This plate closes the back of a painting robot's base and carries the power, signal and purge-air connections.

- Datum: centre of the base's opening, 340 × 180 mm. Everything behind the plate must pass through it.
- Ten M6 screws into the base: x ±184 and ±62 at y ±104; x ±184 at y 0. A 1.2 mm gasket lies between.
- Two electrical sockets: bodies 34 × 110 mm pass through; four M4 screws each, on 32 × 130 mm.
- Six air and switch units with M16 × 1.5 threads, screwed in from outside: four with 19 mm hexagons, one 32 mm and one 38 mm across.
- Inside: a circuit board 150 × 100 mm on six M3 standoffs, 69 mm apart in x and 88 in y, and one M5 earth screw.
- Air-tight at a few millibar, IP65, paint solvents.
- 100 a year.

Everything here screws into one flat sheet, so the plate is laser-cut from 6 mm mild steel and then tapped. The cores of the M3 and M4 threads, 2.5 and 3.3 mm, are drilled, as a laser cuts holes poorly that are so much smaller than the sheet is thick. Six millimetres give an M16 × 1.5 thread four turns, and no loose nuts are needed behind the plate. All 21 threads pass right through, so the screws, standoffs and units go in with thread locker, which also seals them. Zinc plating protects it and keeps a metal contact for the earth screw.

The plate is 392 × 232 mm, which leaves 26 mm of sealing band round the opening. The two socket cut-outs, 36 × 113 mm, stand side by side at x −135 and −75. The six air threads form a row at y −58, spaced for the spanner and the two wide units. The board lies above them, centred at x 65, y 30, so its lower edge clears the row's centreline by 38 mm. The earth thread sits between sockets and board.

The outer rim is chamfered 0.5 mm, for hands.

The part in FreeCAD (millimetres):

```python
"""Rear plate."""

import FreeCAD as App
import Part
from FreeCAD import Vector

EDGE_BREAK = 0.5  # round the outer face of covers and plates
GASKET = 1.2
CLEARANCE = {3: 3.4, 4: 4.5, 5: 5.5, 6: 6.6, 8: 9, 10: 11, 12: 13.5, 16: 17.5}


def grid(xs, ys):
    return [(x, y) for x in xs for y in ys]


def panel(u0, u1, v0, v1, r, z0, z1):
    """A plate from z0 to z1 with its upright edges rounded."""
    box = Part.makeBox(u1 - u0, v1 - v0, z1 - z0, Vector(u0, v0, z0))
    upright = [e for e in box.Edges if abs(e.Vertexes[0].Z - e.Vertexes[1].Z) > 0.01]
    return box.makeFillet(r, upright)


def drilled(points, d):
    """Tools for holes of diameter d through the plate."""
    return [Part.makeCylinder(d / 2, REAR_THICK + 2, Vector(x, y, GASKET - 1)) for x, y in points]


REAR_THICK = 6
REAR_SCREWS = grid((-184, -62, 62, 184), (-104, 104)) + grid((-184, 184), (0,))
REAR_OUT = GASKET + REAR_THICK
SOCKETS = (-135, -75)  # power, signals
SOCKET_SCREWS = grid((-16, 16), (-65, 65))  # size 24B bulkhead housing
BOARD = (65, 30)
BOARD_SCREWS = grid((-69, 0, 69), (-44, 44))
AIR_PORTS = [(x, -58) for x in (-33, -4, 25, 62, 146, 103)]  # purge air twice, valve air, pressure switch, purge outlet, their socket
EARTH_STUD = (-30, 20)

sheet = panel(-196, 196, -116, 116, 12, GASKET, REAR_OUT)
sheet = sheet.makeChamfer(EDGE_BREAK, [e for e in sheet.Edges if e.CenterOfMass.z > REAR_OUT - 0.01])

windows = [panel(s - 18, s + 18, -56.5, 56.5, 3, GASKET - 1, REAR_OUT + 1) for s in SOCKETS]
holes = (drilled(REAR_SCREWS, CLEARANCE[6])
         + drilled([(s + x, y) for s in SOCKETS for x, y in SOCKET_SCREWS], 4)
         + drilled([(BOARD[0] + x, BOARD[1] + y) for x, y in BOARD_SCREWS], 3)
         + drilled(AIR_PORTS, 16)
         + drilled([EARTH_STUD], 5))

result = sheet.cut(windows + holes)
Part.show(result)
```
